- Job: fill the gap where the four arms of a quadcopter frame meet, so that no arm tip can shift if its screws lose grip.
- Datum: the point midway between the four motors; x to the side, y to the tail.
- Front arm tips meet at (0, -7.7). From there a face of each runs outward and rearward at 22° to the x axis for 6.5 mm.
- Rear arm tips are at (±3.3, 3.1). From each, one face runs outward and forward at 19° to the x axis for 6.5 mm. The other runs rearward for 6.5 mm, closing toward the centreline at 3°.
- All tips are rounded to 1.5 mm.
- Plates lie above and below, 5.5 mm apart. Each has a central window within x ±5, y -7 to 5.
- Load: a motor torque of 170 N mm turning an arm about its outer screw, 26.4 mm from the tip.
- Dry, outdoors. 300 a year.

The torque comes to 170 / 26.4 = 6.4 N at a tip. On a contact about 4 mm long and 5 mm high that is 0.3 MPa, so strength decides nothing. I rout the key from phenolic laminate, which is light and cheap. Such sheet varies by a few tenths of a millimetre, and a key of the full 5.5 mm could come out thick, hold the plates off the arms and take clamp from them. So I cut it from 5 mm sheet, which leaves 0.5 mm of play between the plates.

The outline follows the arm faces with 0.1 mm of play, so it drops in after the arms are screwed down. A tail reaches back between the rear arms to y = 9, which locates the key sideways and gives the rear tips something to bear on from inside.

I cut the sides off at x = ±8.5. That is past the end of the front faces and covers most of the rear ones. At 17 mm wide the key can't drop through the 10 mm windows.

The two inside corners have a radius of 1.1 mm. That is smaller than the 1.5 mm on the arm tips, so the faces touch before the corners do.

The model, in CadQuery:

```python
"""Arm key."""

import math
import cadquery as cq

MOTOR_X, MOTOR_Y = 89.5, 68
FRONT_ANGLE, REAR_ANGLE = 34, 37  # arms, from the cross axis
KEY_T = 5  # sheet; thinner than the arms, so that a thick one doesn't hold the plates off them
CORNER_R = 1.1  # inside corners of the arm key
ARM_INNER = -100.5
ARM_TIP, TIP_HALF = ARM_INNER - 7.4, 5.4  # pointed root
TIP_FLANK = ARM_TIP + TIP_HALF * math.tan(math.radians(FRONT_ANGLE))
KEY_PLAY, KEY_HALF, KEY_TAIL = 0.1, 8.5, 9


def on_arm(end, along, across=0):
    angle = end * (REAR_ANGLE if end > 0 else FRONT_ANGLE)
    place = cq.Location((MOTOR_X, end * MOTOR_Y, 0), (0, 0, 1), angle)
    return cq.Vector((place * cq.Location((along, across, 0))).toTuple()[0])


def make_arm_key():
    """Fills the room between the four arm tips"""
    back = KEY_PLAY / math.cos(math.radians(FRONT_ANGLE))
    front_tip, rear_tip = (on_arm(end, ARM_TIP - back) for end in (-1, 1))
    front_flank = on_arm(-1, TIP_FLANK - back, TIP_HALF) - front_tip
    rear_flank, rear_inside = (on_arm(1, TIP_FLANK - back, way * TIP_HALF) - rear_tip for way in (-1, 1))
    front, rear = (tip + flank * ((KEY_HALF - tip.x) / flank.x) for tip, flank in ((front_tip, front_flank), (rear_tip, rear_flank)))
    tail = rear_tip + rear_inside * ((KEY_TAIL - rear_tip.y) / rear_inside.y)
    half = [(p.x, p.y) for p in (front, rear, rear_tip, tail)]
    return (
        cq.Workplane("XY")
        .polyline([(0, front_tip.y + KEY_PLAY)] + half + [(-x, y) for x, y in reversed(half)])
        .close()
        .extrude(KEY_T)
        .edges("|Z").edges(">>Y[-2]").fillet(CORNER_R)
        .edges("|Z and (<X or >X or >Y)").fillet(1)
        .edges("|Z and <Y").fillet(2)
    )


result = make_arm_key()
```
